Two parallel shafts in a robot's wrist are 90 mm apart, each with a 26-tooth gear of module 1.5, and an idler midway on the line between them passes the drive across. From the gear case's floor, both gears' teeth lie between 1 and 11 mm, and the cover's inner face is at 13. The idler turns on a fixed pin through a sealed 6001 ball bearing (12 × 28 × 8), which a shoulder on the pin and a circlip hold between 2.5 and 10.5 mm. Each shaft passes 10 N·m at peak, in both directions, and the idler reaches about 1,600 rpm. It runs in grease and is wanted 300 times a year.

Half of 90 mm is 45 mm between centres, so the idler has 2 × 45 / 1.5 − 26 = 34 teeth. Each mesh pushes with 10 / 0.0195 = 513 N. The two forces add on the bearing, about 1 kN at peak, and every tooth is bent both ways in each turn. That calls for 16MnCr5, turned, hobbed and case hardened.

The gear is 10 mm wide, level with its mates. The bearing is pressed into a ground Ø28 seat against a lip 1.5 mm thick, which places it from 2.5 to 10.5 mm and holds the gear in line with the others. The lip's bore is Ø24, clear of the pin's shoulder and the inner ring.

Between the seat and the tooth roots there remains a rim of 9.6 mm, ample for the press and the teeth.

The part in FreeCAD (millimetres):

```python
"""Idler gear. z = 0 is its face on the lip's side, 1 mm above the gear case's floor; +z points to the cover."""

import math
import FreeCAD as App
import Part
from FreeCAD import Vector

LEAD = 0.5  # lead-in chamfer
SEAT = 0.01
BACKLASH = 0.05  # of a mesh, in modules; each of its gears gives half
WRIST_MODULE = 1.5
IDLER_SHOULDER = 1.5
IDLER_TEETH = 34
SIDE_W = 10
B6001_OUTSIDE = 28


def chamfered(profile):
    """A profile's points; a third number breaks that corner by so much."""
    points = []
    for before, corner, after in zip([profile[-1], *profile], profile, [*profile[1:], profile[0]]):
        point = Vector(corner[0], 0, corner[1])
        if len(corner) > 2:
            for other in (before, after):
                points.append(point + (Vector(other[0], 0, other[1]) - point).normalize() * corner[2])
        else:
            points.append(point)
    return points


def turned(profile):
    """Revolves (radius, height) about z. A third number chamfers a corner."""
    points = chamfered(profile)
    section = Part.Face(Part.makePolygon([*points, points[0]]))
    return section.revolve(Vector(0, 0, 0), Vector(0, 0, 1), 360)


def half_tooth(module, teeth, radius, backlash):
    """Half the angle that an involute tooth of 20 degrees fills at a radius."""
    pitch, pressure = module * teeth / 2, math.radians(20)
    there = math.acos(min(1, pitch * math.cos(pressure) / radius))
    return (math.pi * module - backlash) / (4 * pitch) + math.tan(pressure) - pressure - math.tan(there) + there


def gap(module, teeth, backlash, z0):
    """The outline of one gap between teeth, on +x."""
    def place(radius, angle):
        return Vector(radius * math.cos(angle), radius * math.sin(angle), z0)

    pitch = module * teeth / 2
    root, out = pitch - 1.25 * module, pitch + 1.2 * module
    start = max(root + 0.25 * module, pitch * math.cos(math.radians(20)))
    radii = [start, (start + pitch) / 2, pitch, (pitch + out) / 2, out]
    wide = [math.pi / teeth - half_tooth(module, teeth, r, backlash) for r in radii]
    left, right = ([place(r, side * a) for r, a in zip(radii, wide)] for side in (1, -1))
    rim = [right[-1], place(out + module, -wide[-1]), place(out + module, wide[-1]), left[-1]]
    floor = [left[0], place(root, 0.7 * wide[0]), place(root, -0.7 * wide[0]), right[0]]
    flanks = []
    for points in (right, left):
        curve = Part.BSplineCurve()
        curve.interpolate(points)
        flanks.append(curve.toShape())
    return Part.Wire([flanks[0], *Part.makePolygon(rim).Edges, flanks[1], *Part.makePolygon(floor).Edges])


def toothed(blank, module, teeth, z0, z1):
    """Spur teeth about z, one of them on +x."""
    backlash = round(BACKLASH * module, 3)
    cutter = Part.Face(gap(module, teeth, backlash, z0)).extrude(Vector(0, 0, z1 - z0))
    # the blank's seam goes into a gap, so that every tooth has a whole tip
    blank = blank.rotated(Vector(0, 0, 0), Vector(0, 0, 1), 180 / teeth)
    return blank.cut([cutter.rotated(Vector(0, 0, 0), Vector(0, 0, 1), (k + 0.5) * 360 / teeth) for k in range(teeth)])


def tip(module, teeth):
    return module * (teeth + 2) / 2


r, seat = tip(WRIST_MODULE, IDLER_TEETH), (B6001_OUTSIDE - SEAT) / 2
part = turned([(12, 0), (r, 0, LEAD), (r, SIDE_W, LEAD), (seat, SIDE_W, LEAD), (seat, IDLER_SHOULDER), (12, IDLER_SHOULDER)])
part = toothed(part, WRIST_MODULE, IDLER_TEETH, 0, SIDE_W)

result = part
Part.show(result)
```
